Design the fixed inner part of a drone's right wing, which also houses a cruise motor.

Datum: x forward, y outboard from the centreline, z up from the floor.

- It runs from the fuselage fairing at y 86 to the back of a joint rib at y 303.
- Wing section: chord 275 mm, nose at x 104, 11% thick, flat underside at z 127.
- A 16 mm carbon tube is glued in at x 8, z 138. A 7.8 mm tube slides through at x -62, z 135.
- Leads run between the tubes to the fuselage, from a connector at the joint. The connector's plate, 3 mm thick, is glued behind the joint rib, from x -56.5 to 3 and up to z 147.
- The motor, 35 mm across, pulls 16 N along y 235, z 140. It is screwed to a disc 62 mm across and 4 mm thick, whose front face is at x 133. Motor and bracket, 48.4 mm across, come out forwards. The nacelle's lower half is a separate cover.
- An M4 button-head screw is driven from above at x 30, y 280, through a tongue that enters from the joint, into a nut plate that is laid in from below and stays behind the joint rib.
- Air load: 50 N ultimate. Outdoor use with knocks.
- 300 a year.

Foam takes knocks and is easily glued, and 300 a year justify a mould. All channels and bays open downwards, so one core forms them; a separate lid can close them later. Over the bays the skin is 4 mm. Bays and lead duct are up to about 25 mm deep, and upright walls would grip the core there, so they narrow upwards by 1° a side.

The tubes carry the bending, and the foam only hands them the air load. The main channel is 16.1 mm wide for a glue line, with about 11 mm of foam above it. The rear one is 8.0 mm, so its tube slides. A duct 49 mm wide at its foot takes the leads between them.

The nacelle's upper half is moulded on. Its bore is 54 mm, narrowing to a 49 mm mouth that still passes the motor's bracket. A groove 4.2 mm wide seats the disc and takes the thrust along its rim.

An 8.4 mm well lets the lock screw's head down to the tongue's pocket. The trailing edge is 3.2 mm thick, so that the foam fills it.

The part in CadQuery (millimetres):

```python
"""Inner panel right. It is drawn as the left one and then mirrored, so outboard is -y here."""

import math
import cadquery as cq

DRAFT = 2  # degrees, of the nacelle's edge where the moulds part
CORE_DRAFT = 1  # degrees a side, by which the bays and the lead duct narrow upwards to release their core
GLUE = 0.1
PLY = 3
SCRIBE_W, SCRIBE_DEEP = 0.8, 0.6  # moulded panel lines
WING_Z = 127  # underside
LEAD_X = 104
ROOT_Y, JOINT_Y, RIB_T = 86, 305, 2
INNER_END = JOINT_Y - RIB_T - GLUE
ROOT_CHORD = 275
THICK, NOSE_RISE, FLAT_FROM = 0.11, 0.04, 0.15  # thickness, the nose's height and the start of the flat are parts of the chord
TRAIL_T = 3.2  # trailing edges of wing and tail, blunt enough for the foam to fill
CROWN = [(0.008, 0.12), (0.03, 0.29), (0.07, 0.5), (0.13, 0.71), (0.21, 0.88), (0.31, 0.98), (0.42, 1), (0.55, 0.9), (0.7, 0.68), (0.85, 0.37)]
CHIN = [(0.05, 0.28), (0.22, 0.6), (0.56, 0.9), (1, 1)]
LOCK_X, LOCK_Y, LOCK_WELL = 30, 280, 8.4
WING_LINE_X = (-163, 77)
WING_LINE_Y = 110
MAIN_X, MAIN_D = 8, 16
REAR_X, REAR_D = -62, 10
TUBE_WALL = 1
SKIN_T, LID_T = 4, 3
LID_Z = WING_Z + LID_T
LID_FRONT = 66
INNER_LID_REAR = -124
DUCT_X = (-53.5, -4.5)
INNER_BAYS = [((21, 61), (96, 205)), ((21, 55), (221, 249)), ((-119, -72), (96, 190)), ((-119, -72), (198, 293))]
PLUG_X = -29
PLUG_Z = 138
WINDOW = (38, 13)
PLUG_PLATE_TOP = 147
TONGUE_W = 16
TONGUE_Y = (270, 350)
TONGUE_T = 3.04
NUT_PLATE_W, NUT_PLATE_FROM, NUT_PLATE_T, LOCK_PLAY = 20, 273, 1.9, 0.5
TONGUE_Z = LID_Z + LOCK_PLAY + NUT_PLATE_T
CRUISE_Y, CRUISE_Z = 235, 140
NACELLE = [
    (-45, 22, 108, 145, CRUISE_Z, 2, 2.8),
    (4, 27, 99, 157, CRUISE_Z, 1.8, 2.8),
    (55, 38, 98, 172, CRUISE_Z, 1.9, 2.4),
    (100, 46, 100, 181, CRUISE_Z, 2.1, 2.1),
    (130, 43, 103, 182, CRUISE_Z, 2.1, 2),
    (148, 38, 106, 178, CRUISE_Z, 2.1, 2),
    (155, 33, 109, 173, CRUISE_Z, 2, 2),
    (158, 28, 112, 168, CRUISE_Z, 2, 2),
]
MOUTH_D, NACELLE_BORE, NACELLE_BORE_FROM = 49, 54, 60
FIREWALL_X = 129
FIREWALL_D = 62
FIREWALL_T = 4


def quarter(wide, high, fullness, count=7):
    """Evenly spaced points on a rounded corner, from (wide, 0) to (0, high). Fullness 2 is an ellipse, 6 nearly square."""
    turns = [k * math.pi / 400 for k in range(1, 200)]
    fine = [cq.Vector(wide, 0), *(cq.Vector(wide * math.cos(t) ** (2 / fullness), high * math.sin(t) ** (2 / fullness)) for t in turns), cq.Vector(0, high)]
    run = [0]
    for a, b in zip(fine, fine[1:]):
        run.append(run[-1] + (b - a).Length)
    points = [fine[0]]
    for k in range(1, count):
        s = run[-1] * k / count
        i = sum(r <= s for r in run) - 1
        points.append(fine[i] + (fine[i + 1] - fine[i]) * ((s - run[i]) / (run[i + 1] - run[i])))
    return [*points, fine[-1]]


def curve(points, start, end):
    """A spline through points at even steps, leaving and arriving in the given directions."""
    ways = [cq.Vector(start).normalized() * (points[1] - points[0]).Length, cq.Vector(end).normalized() * (points[-1] - points[-2]).Length]
    return cq.Edge.makeSpline(points, tangents=ways, parameters=list(range(len(points))), scale=False)


def section(row):
    """The outline across x of a row's upper half."""
    x, wide, _, high, mid, above, _ = row
    upper = [cq.Vector(x, p.x, mid + p.y) for p in quarter(wide, high - mid, above)]
    points = upper + [cq.Vector(x, -p.y, p.z) for p in upper[-2::-1]]
    lean = math.tan(math.radians(DRAFT))
    return cq.Wire.assembleEdges([curve(points, (0, -lean, 1), (0, -lean, -1)), cq.Edge.makeLine(points[-1], points[0])])


def even(rows, count):
    """Rows at even steps, on curves that pass through the given ones and never overshoot them."""
    steps = [math.hypot(b[0] - a[0], 2 * max(abs(v - u) for u, v in zip(a[1:4], b[1:4]))) for a, b in zip(rows, rows[1:])]
    rates = [[(v - u) / h for u, v in zip(a, b)] for a, b, h in zip(rows, rows[1:], steps)]
    slopes = [rates[0], *([2 * p * q / (p + q) if p * q > 0 else 0 for p, q in zip(a, b)] for a, b in zip(rates, rates[1:])), rates[-1]]
    out = []
    for i in range(count):
        s, k = i * sum(steps) / (count - 1), 0
        while k < len(steps) - 1 and s > steps[k]:
            s, k = s - steps[k], k + 1
        t, h = s / steps[k], steps[k]
        out.append([(1 + 2 * t) * (1 - t) ** 2 * a + t * (1 - t) ** 2 * h * p + t * t * (3 - 2 * t) * b + t * t * (t - 1) * h * q for a, b, p, q in zip(rows[k], rows[k + 1], slopes[k], slopes[k + 1])])
    return out


def body(rows, count):
    return cq.Workplane(obj=cq.Solid.makeLoft([section(row) for row in even(rows, count)]))


def chord_z(x):
    """Height of the wing's chord plane, where its moulds part."""
    return WING_Z + TRAIL_T / 2 + NOSE_RISE * (x - LEAD_X + ROOT_CHORD)


def wing_section(y):
    """The wing's section at y."""
    hump = THICK * ROOT_CHORD - TRAIL_T - 0.63 * NOSE_RISE * ROOT_CHORD

    def point(u, over):
        x = LEAD_X - ROOT_CHORD * u
        return cq.Vector(x, y, chord_z(x) + over)

    def under(u, part):
        return point(u, (WING_Z - chord_z(LEAD_X - ROOT_CHORD * u)) * part)

    nose, top, bottom = point(0, 0), point(1, TRAIL_T / 2), point(1, -TRAIL_T / 2)
    crown = [nose, *(point(u, (hump + TRAIL_T / 2 * min(4 * u, 1)) * h + TRAIL_T / 2 * u * (1 - h)) for u, h in CROWN), top]
    chin = [nose, *(under(FLAT_FROM * u, h) for u, h in CHIN)]
    return cq.Wire.assembleEdges([
        curve(crown, (0, 0, 1), top - crown[-2]),
        cq.Edge.makeLine(top, bottom),
        cq.Edge.makeLine(bottom, chin[-1]),
        curve(chin, (0, 0, -1), bottom - chin[-1]),
    ])


def straight_wing(y0, y1):
    return cq.Workplane(obj=cq.Solid.extrudeLinear(wing_section(y0), [], cq.Vector(0, y1 - y0, 0)))


def upright(points, z0, z1):
    return cq.Workplane("XY", origin=(0, 0, z0)).polyline(points).close().extrude(z1 - z0)


def core(x, y, height, radius=0):
    """A room that narrows upwards from the wing's underside."""
    plan = cq.Sketch().rect(x[1] - x[0], y[1] - y[0])
    if radius:
        plan = plan.vertices().fillet(radius)
    return cq.Workplane("XY", origin=(sum(x) / 2, sum(y) / 2, WING_Z)).placeSketch(plan).extrude(height, taper=CORE_DRAFT)


def block(x, y, z):
    """A box between pairs of coordinates."""
    return cq.Workplane("XY", origin=(min(x), min(y), min(z))).box(*(abs(b - a) for a, b in (x, y, z)), centered=False)


def about(middle, size):
    return middle - size / 2, middle + size / 2


def both_edges(points):
    """The outline of a piece that is alike to both sides, from its left edge."""
    return points + [(x, -y) for x, y in points[::-1]]


def spar_channel(x, z, d, y0, y1):
    """A round-topped channel that is open to the wing's underside."""
    deep = z - WING_Z + 1
    return (
        cq.Workplane("XZ", origin=(x, y1, z))
        .moveTo(-d / 2, -deep)
        .lineTo(-d / 2, 0)
        .threePointArc((0, d / 2), (d / 2, 0))
        .lineTo(d / 2, -deep)
        .close()
        .extrude(y1 - y0)
    )


def scribed(skin, line, inward):
    """The groove of a panel line: what of the line lies outside the skin once that is moved inward."""
    return line.cut(skin.translate(cq.Vector(inward) * SCRIBE_DEEP))


def nacelle_bore():
    """The room for motor and firewall, about the left thrust line."""
    front, groove = NACELLE[-1][0], (FIREWALL_X - GLUE, FIREWALL_X + FIREWALL_T + GLUE)
    outline = [
        (NACELLE_BORE_FROM, 0),
        (front + 1, 0),
        (front + 1, MOUTH_D / 2 + 2),
        (front - 2, MOUTH_D / 2),
        (front - 7, MOUTH_D / 2),
        (front - 12, NACELLE_BORE / 2),
        (groove[1], NACELLE_BORE / 2),
        (groove[1], FIREWALL_D / 2 + GLUE),
        (groove[0], FIREWALL_D / 2 + GLUE),
        (groove[0], NACELLE_BORE / 2),
        (NACELLE_BORE_FROM + 35, NACELLE_BORE / 2),
        (NACELLE_BORE_FROM, 17),
    ]
    return (
        cq.Workplane("XY")
        .polyline(outline)
        .close()
        .revolve(360, (0, 0, 0), (1, 0, 0))
        .rotate((0, 0, 0), (1, 0, 0), 45)
        .translate((0, CRUISE_Y, CRUISE_Z))
    )


def lock_pocket(wide, ends, top, play):
    return block(about(LOCK_X, wide + 2 * play), ends, (WING_Z, top + play))


def plug_plate_pocket(side):
    """From spar to spar, inboard (-1) or outboard (1) of the joint. Its wall backs the plate."""
    return block((REAR_X, MAIN_X), (JOINT_Y, JOINT_Y + side * (RIB_T + PLY + GLUE)), (WING_Z, PLUG_PLATE_TOP + GLUE))


def inner_panel_outside():
    wing, (rear, front) = straight_wing(ROOT_Y, INNER_END), WING_LINE_X
    line = [(rear, WING_LINE_Y), (front, WING_LINE_Y), (front, CRUISE_Y), (front - SCRIBE_W, CRUISE_Y), (front - SCRIBE_W, WING_LINE_Y + SCRIBE_W), (rear, WING_LINE_Y + SCRIBE_W)]
    return (
        wing.cut(scribed(wing, upright(line, WING_Z + 1, 170), (0, 0, -1)))
        .union(body(NACELLE, 16).translate((0, CRUISE_Y, 0)))
        .cut(cq.Workplane("XY", origin=(LOCK_X, LOCK_Y, LID_Z)).circle(LOCK_WELL / 2).extrude(40))
    )


def inner_panel_rooms():
    ends = (ROOT_Y - 1, INNER_END + 1)
    rooms = core(DUCT_X, (ROOT_Y + 10, JOINT_Y), 170 - WING_Z)
    for bay in INNER_BAYS:
        rooms = rooms.union(core(*bay, 170 - WING_Z, 4))
    rooms = rooms.intersect(straight_wing(ROOT_Y, INNER_END + 2).translate((0, 0, -SKIN_T)))
    throat = both_edges([(NACELLE_BORE_FROM - 0.3, 17.3), (NACELLE_BORE_FROM + 35, NACELLE_BORE / 2 + 0.3), (LEAD_X + 6, NACELLE_BORE / 2 + 0.3)])
    return (
        rooms.union(core(about(PLUG_X, WINDOW[0]), (ROOT_Y - 2, ROOT_Y + 12), PLUG_Z + WINDOW[1] / 2 - WING_Z))  # the duct's way out at the root
        .union(block((INNER_LID_REAR - GLUE, LID_FRONT + GLUE), ends, (WING_Z - 1, LID_Z)))
        # the centre spar is glued in, and the rear joiner slides
        .union(spar_channel(MAIN_X, LID_Z + MAIN_D / 2, MAIN_D + GLUE, *ends))
        .union(spar_channel(REAR_X, LID_Z + REAR_D / 2, REAR_D - 2 * TUBE_WALL, *ends))
        .union(lock_pocket(TONGUE_W, (TONGUE_Y[0] - 3, ends[1]), TONGUE_Z + TONGUE_T, LOCK_PLAY))
        .union(lock_pocket(NUT_PLATE_W, (NUT_PLATE_FROM - LOCK_PLAY, ends[1]), TONGUE_Z, LOCK_PLAY))
        .union(plug_plate_pocket(-1))
        .union(nacelle_bore())
        .union(upright(throat, 105, CRUISE_Z + 1).translate((0, CRUISE_Y, 0)))
    )


def make_inner_panel_left():
    return inner_panel_outside().cut(inner_panel_rooms())


result = make_inner_panel_left().mirror("XZ")
```
